On the two wide slides of a pocket cornet, a bent U-tube has to be joined to the straight legs that slide. Design the joint piece. Four are used per instrument, 2,400 a year.

Measure from the face that meets the fixed tube. The leg is 12.52 mm outside and the U-tube 12.5 mm; both have an 11.5 mm bore. They meet end to end at 5 mm from that face. The U-tube is straight for only 5.1 mm before its bend starts.

The fixed tube that the leg slides into is 13.5 mm outside and 12.55 mm inside. Your piece must stop against its end when the slide is pushed home. A stuck slide may be pulled with 40 N, all of it on one leg. It must be airtight at 0.1 bar, and sweaty hands hold it.

Both tubes are nearly the same size and butt together, so a plain sleeve joins them. It is bored 12.55 mm right through, which leaves 0.03 to 0.05 mm on diameter for soft solder to creep into.

The length is 10 mm: 5 mm on the leg and 5 mm on the U-tube, all that its straight end allows. Each half has 196 mm² of solder, so 40 N shears it at 0.2 MPa.

Outside it is 13.5 mm, equal to the fixed tube, so the end faces meet as a stop and the line runs on flush. A 0.2 mm chamfer breaks that edge. Two beads, 0.25 mm high, stand near the U-tube's end.

I turn it from C360 bar, because beads, bore and stop face then come out of one set-up. It is nickel-plated after soldering.

The model, in CadQuery:

```python
"""Ferrule."""

import cadquery as cq

TUBE, WALL, GAP = 12.5, 0.5, 0.05  # drawn tube; GAP is the play for solder
SLEEVE = TUBE + 2 * WALL
BEAD_W = 1.4
FERRULE_L = 10
SOCKET_R, SLEEVE_R = (TUBE + GAP) / 2, SLEEVE / 2

low_bead = FERRULE_L - 3.5
high_bead = low_bead + BEAD_W + 0.4

result = (
    cq.Workplane("XZ")
    .moveTo(SOCKET_R, 0)
    .lineTo(SLEEVE_R - 0.2, 0)
    .lineTo(SLEEVE_R, 0.2)
    .lineTo(SLEEVE_R, low_bead)
    .radiusArc((SLEEVE_R, low_bead + BEAD_W), -1.1)
    .lineTo(SLEEVE_R, high_bead)
    .radiusArc((SLEEVE_R, high_bead + BEAD_W), -1.1)
    .lineTo(SLEEVE_R, FERRULE_L)
    .lineTo(SOCKET_R, FERRULE_L)
    .close()
    .revolve(360, (0, 0), (0, 1))
)
```
